We need the lid and side walls of an electronics module that slides into a slot. Lid and tray together measure 198 mm wide and 42 mm high outside; the slot's play is extra. Cooling air leaves at the rear. Measure z from the module's underside, x from its centreline, y rearward from its face.

The faceplate's top flange is 1 mm thick, its upper side at z = 42, and ends at y = 24. The lid's front must be held down there without screws. The tray inside is 195.6 mm wide, with M3 threads in both walls at y = 60 and 255, z = 11. Two threaded posts end at z = 41, at (−60, 129) and (93, 129). The tallest part inside reaches z = 39.6. A connector hood runs past the rear end at y = 280, its top at z = 30.4, from x = −33 to 85; it can take a load from above at (13.6, 284.5).

Only handling loads apply. The lid comes off for service. Yearly need: 2,000.

An inverted U in 1 mm galvanised steel closes the top and both sides in one piece, punched on a turret and bent on a brake. Inside it measures 196 mm, 0.4 mm more than the tray.

Three front tongues slope down at 12 degrees and reach y = 18, 6 mm under the faceplate's flange. The slope finds its way in and bears on the flange's edge as the lid slides forward. Two turned-down tabs stand 0.8 mm behind that edge and limit the slide.

At the rear the top steps down to z = 34.7 and ends in a lip, which stiffens the edge. Ten windows, 10 or 11 mm wide, let air out above the lip; below it the rear is open. A tab on the lip has a 4.2 mm hole for a clinched standoff over the hood.

Six countersinks, 0.72 mm deep, keep the screw heads flush so the lid slides in the slot.

The model, in FreeCAD:

```python
"""Cover."""

from math import cos, radians, tan

import FreeCAD as App
import Part
from FreeCAD import Vector

T, R = 1, 1  # sheet and inside bend radius
WIDTH, HEIGHT, DEPTH = 198, 42, 280
CLEAR = 3.4
CLINCH = 4.2
SINK_D, SINK_CONE = 5.9, 120  # countersinks for thin flat heads
RELIEF = 2
BROW = 24
SIDE_SCREWS = [(60, 11), (255, 11)]  # y, z
COVER_Y, TONGUE_Y = 29, 18
JOGGLE = 12  # shallow enough for the brake
TONGUES, STOP_TABS = [(-96, -80.5), (-59.5, 59.5), (80.5, 96)], [(-78.5, -61.5), (61.5, 78.5)]
POSTS = [(-60, 129), (93, 129)]
LIP_Z = 34.7
LIP_L, RETURN_W = 3, 4.6
WINDOWS = [(83 - 17.25 * k, 11) for k in range(4)] + [(-3.5 - 16.05 * k, 10) for k in range(6)]  # x, width
PROP = (13.6, 284.5)
PROP_TAB_Y = 289
SIDE_HOLE, SIDE_HOLE_D = (272, 29.5), 3.4


def block(x, y, z):
    """A box between limits."""
    size = [abs(b - a) for a, b in (x, y, z)]
    return Part.makeBox(*size, Vector(min(x), min(y), min(z)))


def folded(axis, span, line, t=T, r=R):
    """A strip bent along a centre line, whose bends run along an axis over a span."""
    start, length = min(span), abs(span[1] - span[0])
    place, along = {
        "x": (lambda p: Vector(start, p.x, p.y), Vector(length, 0, 0)),
        "y": (lambda p: Vector(p.x, start, p.y), Vector(0, length, 0)),
        "z": (lambda p: Vector(p.x, p.y, start), Vector(0, 0, length)),
    }[axis]
    edges = []
    for path in (line, line[::-1]):  # up one face of the sheet and back down the other
        points = [Vector(*p) for p in path]
        runs = [(b - a).normalize() for a, b in zip(points, points[1:])]
        sides = [Vector(-d.y, d.x, 0) * (t / 2) for d in runs]
        last = points[0] + sides[0]
        for i, corner in enumerate(points[1:-1]):
            half = runs[i].getAngle(runs[i + 1]) / 2
            setback = (r + t / 2) * tan(half)
            a = corner - runs[i] * setback + sides[i]
            b = corner + runs[i + 1] * setback + sides[i + 1]
            inward = (runs[i + 1] - runs[i]).normalize()
            centre = corner + inward * ((r + t / 2) / cos(half))
            middle = centre - inward * (a - centre).Length
            edges.append(Part.LineSegment(place(last), place(a)).toShape())
            edges.append(Part.Arc(place(a), place(middle), place(b)).toShape())
            last = b
        a, b = points[-1] + sides[-1], points[-1] - sides[-1]
        edges.append(Part.LineSegment(place(last), place(a)).toShape())
        edges.append(Part.LineSegment(place(a), place(b)).toShape())
    return Part.Face(Part.Wire(edges)).extrude(along)


def countersunk(point, direction):
    """A screw hole through the sheet and its countersink."""
    sink = SINK_D / 2 / tan(radians(SINK_CONE / 2))
    hole = Part.makeCylinder(CLEAR / 2, T, point, direction)
    return hole.fuse(Part.makeCone(SINK_D / 2, 0, sink, point, direction))


m, side, top, end = T / 2, (WIDTH - T) / 2, HEIGHT - T / 2, DEPTH - T - R

cover = folded(
    "x",
    (-WIDTH / 2, WIDTH / 2),
    [(end - RELIEF, top), (DEPTH - m, top), (DEPTH - m, LIP_Z - m), (DEPTH + LIP_L, LIP_Z - m)],
)
cover = cover.fuse(folded("y", (COVER_Y, end - RELIEF), [(-side, 0), (-side, top), (side, top), (side, 0)]))
for s in (-1, 1):
    cover = cover.cut(block((s * (side - 2.5), s * WIDTH), (end - RELIEF, end), (HEIGHT - T, HEIGHT)))
    cover = cover.fuse(
        folded(
            "z",
            (1.2, LIP_Z - 1.4),
            [(s * side, end - RELIEF), (s * side, DEPTH - m), (s * (WIDTH / 2 - RETURN_W), DEPTH - m)],
        )
    )

tab_l = PROP_TAB_Y - DEPTH - LIP_L
tab_top = 10 - tab_l / tan(radians(65))
outline = [(-10, 0), (10, 0), (tab_top, tab_l), (-tab_top, tab_l), (-10, 0)]
prop_tab = Part.Face(
    Part.makePolygon([Vector(PROP[0] + x, DEPTH + LIP_L + y, LIP_Z - T) for x, y in outline])
).extrude(Vector(0, 0, T))
corners = [e for e in prop_tab.Edges if e.BoundBox.YMin > PROP_TAB_Y - 0.1 and e.BoundBox.XLength < 0.1]
prop_tab = prop_tab.makeFillet(2, corners)
cover = cover.fuse(prop_tab)

for x, w in WINDOWS:
    # a sill stays above the lip
    cover = cover.cut(block((x - w / 2, x + w / 2), (end - m, DEPTH), (LIP_Z + R + T + 0.1, HEIGHT)))

knee = BROW + T / tan(radians(JOGGLE))
for span in TONGUES:  # ramps that find their way under the faceplate and bear on its edge
    cover = cover.fuse(
        folded("x", span, [(COVER_Y, top), (knee, top), (TONGUE_Y, top - (knee - TONGUE_Y) * tan(radians(JOGGLE)))])
    )
for span in STOP_TABS:
    cover = cover.fuse(folded("x", span, [(COVER_Y, top), (BROW + 1.3, top), (BROW + 1.3, HEIGHT - 6)]))

for x, y in POSTS:
    cover = cover.cut(countersunk(Vector(x, y, HEIGHT), Vector(0, 0, -1)))
for s in (-1, 1):
    for y, z in SIDE_SCREWS:
        cover = cover.cut(countersunk(Vector(s * WIDTH / 2, y, z), Vector(-s, 0, 0)))
cover = cover.cut(Part.makeCylinder(CLINCH / 2, T, Vector(*PROP, LIP_Z - T)))
cover = cover.cut(Part.makeCylinder(SIDE_HOLE_D / 2, WIDTH, Vector(-WIDTH / 2, *SIDE_HOLE), Vector(1, 0, 0)))

result = cover.removeSplitter()
Part.show(result)
```
